A drone's motor mount sits on the arm tube's end; this part grips the tube from below. Origin: tube axis under the rotor; x outward, mm.

The tube is 52 outside with a 4 wall, and has a 24.4 hole in its underside at x -6. The mount ends 0.5 above the axis, with M5 threads at x -45 and 33, y ±31. A 76 wide cap closes the pair at x 44. On rear arms a 0.7 kg sprayer hangs from a flat face 42 below the axis by four M4 screws on a 24 square round x -6. Its 17.2 spigot reaches 4 up, and its cable comes down through there. Four M3 screws enter the sides at x -27 and 15, 33 below the axis.

The rotor lifts with 540 N and twists with 43 N·m. The motor must never turn or slide on the tube. 80,000 a year.

Friction alone shouldn't decide where a motor points, so the strap has a key: a spigot that passes through the hole in the tube and ends inside the bore. Its draft thickens it from 23.8 mm at the tip to 24.18 at the tube's outer skin, which leaves 0.22 mm of play in the 24.4 hole. A 24 mm tip would leave only 0.02 mm there; a casting varies by 0.1 mm or more, so that spigot could jam before the ribs seat on the tube. It is hollow, 18.6 mm at the foot, so the sprayer's cable and spigot go up through it.

The body is a die-cast A380 box, 100 x 80 mm, with walls and floor of 2.5 mm. Three cross ribs and both end walls are cut to the tube's curve and spread the grip. Its rim stops 0.5 mm below the axis; the 1 mm gap to the mount keeps the screws clamping.

The M5 heads sit in deep wells, 6 mm below the axis, so short M5 x 16 screws reach 9.5 mm into the mount. Four bosses thicken the floor to 8 mm for the sprayer's M4 threads. The side holes are tapped M3 through the wall.

The part in FreeCAD (millimetres):

```python
"""Mount strap."""

import math
import FreeCAD as App
import Part
from FreeCAD import Vector

TUBE_D = 52
MOUNT_X = -6
MOUNT_L = 100
MOUNT_W = 80
MOUNT_DROP = 42
MOUNT_SCREWS = [(MOUNT_X + x, y) for x in (-39, 39) for y in (-31, 31)]
STRAP_RIBS = (-44, -35, 32)
SPIGOT_D = 23.8  # at its tip; draft makes it 24.18 at the tube's skin, in a 24.4 hole
SPIGOT_TOP = -17
SIDE_SCREWS, SIDE_SCREW_Z = (MOUNT_X - 21, MOUNT_X + 21), -33
STALK_SCREWS = [(x, y) for x in (-12, 12) for y in (-12, 12)]
UP = Vector(0, 0, 1)


def tan(angle):
    return math.tan(math.radians(angle))


def rect(width, height, radius, at, z):
    """A rectangular wire, with rounded corners if it has a radius."""
    x, y = at
    a, b = width / 2 - radius, height / 2 - radius
    corners = [Vector(x + a, y + b, z), Vector(x - a, y + b, z),
               Vector(x - a, y - b, z), Vector(x + a, y - b, z)]
    if not radius:
        return Part.makePolygon(corners + corners[:1])
    arcs = [Part.makeCircle(radius, corner, UP, 90 * i, 90 * (i + 1)) for i, corner in enumerate(corners)]
    edges = []
    for arc, following in zip(arcs, arcs[1:] + arcs[:1]):
        edges.append(arc)
        edges.append(Part.makeLine(arc.valueAt(arc.LastParameter), following.valueAt(following.FirstParameter)))
    return Part.Wire(edges)


def block(width, height, radius, at, start, end, draft):
    """A rectangular block between two heights; draft narrows it on the way."""
    inset = abs(end - start) * tan(draft)
    end_radius = radius - inset if radius else 0
    return Part.makeLoft([rect(width, height, radius, at, start),
                          rect(width - 2 * inset, height - 2 * inset, end_radius, at, end)], True, True)


def cone(diameter, at, start, end, draft):
    """A round block between two heights; draft narrows it on the way."""
    length = abs(end - start)
    along = UP if end > start else -UP
    return Part.makeCone(diameter / 2, diameter / 2 - length * tan(draft), length, Vector(at[0], at[1], start), along)


def drill(at, along, d, depth):
    return Part.makeCylinder(d / 2, depth + 1, at - along, along)


SIDE_SEAT = MOUNT_W / 2 + (SIDE_SCREW_Z + 0.5) * tan(1.5)
STRAP_HOLES = [*(drill(Vector(x, side * SIDE_SEAT, SIDE_SCREW_Z), Vector(0, -side, tan(1.5)).normalize(), 3, 2.6) for x in SIDE_SCREWS for side in (1, -1)),
               *(drill(Vector(MOUNT_X + x, y, -MOUNT_DROP), UP, 4, 8) for x, y in STALK_SCREWS)]


def strap_casting():
    """Its ribs cradle the tube, and its spigot keys into it against turning and sliding."""
    centre = (MOUNT_X, 0)
    strap = block(MOUNT_L, MOUNT_W, 9, centre, -0.5, -MOUNT_DROP, 1.5)
    strap = strap.makeChamfer(1, [e for e in strap.Edges if e.CenterOfMass.z < -MOUNT_DROP + 0.01])

    hollow = block(MOUNT_L - 5, MOUNT_W - 5, 6.5, centre, -0.5, 2.5 - MOUNT_DROP, 1.6)
    posts = [block(30, 30, 7.5, (x + math.copysign(7, x), y + math.copysign(7, y)), -MOUNT_DROP, 0, 1.6) for x, y in MOUNT_SCREWS]
    ribs = [block(5, 100, 0, (x, 0), -MOUNT_DROP, 0, 1.6) for x in STRAP_RIBS]
    webs = [block(12, 30, 0, (STRAP_RIBS[1] - 4, y), -MOUNT_DROP, 0, 1.6) for y in (-38, 38)]
    for group in (posts, ribs, webs):
        hollow = hollow.cut(group).removeSplitter()
    strap = strap.cut(hollow).removeSplitter()

    strap = strap.fuse([cone(10, (MOUNT_X + x, y), 2 - MOUNT_DROP, 8 - MOUNT_DROP, 4) for x, y in STALK_SCREWS]).removeSplitter()
    strap = strap.cut([cone(11.2, at, -MOUNT_DROP, -6, 1.6) for at in MOUNT_SCREWS])
    strap = strap.cut([cone(6.2, at, -6, 0, 4) for at in MOUNT_SCREWS])
    strap = strap.cut(Part.makeCylinder(TUBE_D / 2, 200, Vector(-100, 0, 0), Vector(1, 0, 0)))
    strap = strap.fuse(cone(SPIGOT_D, centre, SPIGOT_TOP, 2 - MOUNT_DROP, -1.2)).removeSplitter()
    return strap.cut(cone(18.6, centre, -MOUNT_DROP, SPIGOT_TOP, 2.2))


result = strap_casting().cut(STRAP_HOLES).removeSplitter()
Part.show(result)
```
